This is the fixed pole at the rear of a starter solenoid's magnet. The plunger is pulled against it with about 360 N, and the moving contact's rod slides through it. Datum: the step in the case that stops it; forward is positive.

- Case: 49.6 mm seat behind the step, 45 mm bore ahead of it. The joint also grounds a 9 A winding.
- Cap: lands flat at -4.5 mm, only outside 47.2 mm across, and is hollow over the ground wire's weld. Further in, a flat rubber seal presses on the same face, from 16 to 46.6 mm across, with a window for the weld.
- Guide sleeve: 24.6 mm bore, starts at +0.5 mm and needs centring.
- Return spring: 23.8 mm outside, 1.6 mm wire, seats at +3.5 mm.
- Plunger: stops at +13.5 mm.
- Rod: 5 mm, with a 9 mm collar that seats facing forward at +6.5 mm. An 8.6 mm spring follows behind the collar.
- Two lead posts, 5.5 mm, at radius 17.5 mm and angles -25° and 155°.
- A 0.6 mm ground wire comes through at 20°, radius 18 mm, to be welded on the rear face.

We need 200,000 a year.

Flux and ground current both pass through this piece, so it is low-carbon C10C steel: cold headed, turned at its fits, drilled in a jig and zinc plated.

- The flange is 49.65 mm across, 0.05 mm tight in the case, and 4.5 mm thick. The press fit is the ground joint.
- A 24.4 mm post centres the sleeve with 0.1 mm a side. Its 0.5 mm chamfer leads the sleeve on, and its front shoulder seats the return spring.
- The pole is 19.8 mm across, which leaves 0.4 mm a side inside that spring.
- A 10 mm well, 11 mm deep, takes the rod's collar and spring. Ahead of it a 5.1 mm bore guides the rod over 7 mm.
- The lead holes are 5.8 mm, for 5.5 mm posts; the ground wire has a 2.5 mm hole.

The trade-off is the ring of steel between well and pole: 229 mm², the narrowest section of the pole.

CAD program (FreeCAD, mm):

```python
"""Core. z = 0 is its rear face, 4.5 mm behind the step in the case; +z points forward."""

from math import cos, radians, sin
import FreeCAD as App
import Part
from FreeCAD import Vector

CORE_SEAT = 49.6
PRESS_FIT = 0.05
CORNER = 0.4  # left by the dies and by the turning tools
CORE_D, CORE_T, CORE_L = CORE_SEAT + PRESS_FIT, 4.5, 18  # the press fit is the ground path to the case
POST_D, POST_L, POST_EDGE = 24.4, 3.5, 0.5  # centres the sleeve
POLE_D = 19.8  # inside the return spring
WELL_D, WELL_L, GUIDE_D = 10, 11, 5.1  # seat and guide of the rod
LEAD_R, LEAD_ANGLE, LEAD_HOLE = 17.5, 25, 5.8  # the leads pass through core and cap
LEAD_S = (LEAD_R * cos(radians(LEAD_ANGLE)), -LEAD_R * sin(radians(LEAD_ANGLE)))
LEAD_M = (-LEAD_S[0], -LEAD_S[1])
GROUND_R = 18
GROUND_ANGLE = 20
GROUND_HOLE = 2.5


def radial(r):
    """A place on the ground lead's radius."""
    return r * cos(radians(GROUND_ANGLE)), r * sin(radians(GROUND_ANGLE))


def rim(shape, d, z):
    """The circular edges of diameter d at height z."""
    return [
        e
        for e in shape.Edges
        if isinstance(e.Curve, Part.Circle)
        and abs(e.Curve.Radius - d / 2) < 0.01
        and abs(e.Curve.Center.z - z) < 0.01
    ]


shoulder = CORE_T + POST_L
flange = Part.makeCylinder(CORE_D / 2, CORE_T)
flange = flange.makeChamfer(POST_EDGE, rim(flange, CORE_D, CORE_T))
post = Part.makeCylinder(POST_D / 2, shoulder)
post = post.makeChamfer(POST_EDGE, rim(post, POST_D, shoulder))
pole = Part.makeCylinder(POLE_D / 2, CORE_L)
well = Part.makeCylinder(WELL_D / 2, WELL_L)
well = well.makeFillet(CORNER, rim(well, WELL_D, WELL_L))
guide = Part.makeCylinder(GUIDE_D / 2, CORE_L)

core = flange.multiFuse([post, pole]).removeSplitter()
# root of the pole
core = core.makeFillet(CORNER, rim(core, POLE_D, shoulder))
core = core.cut(well).cut(guide)
# mouth of the well
core = core.makeFillet(CORNER, rim(core, WELL_D, 0))

leads = [Part.makeCylinder(LEAD_HOLE / 2, CORE_L, Vector(x, y, 0)) for x, y in (LEAD_M, LEAD_S)]
ground = Part.makeCylinder(GROUND_HOLE / 2, CORE_L, Vector(*radial(GROUND_R), 0))

result = core.cut(leads + [ground])
Part.show(result)
```
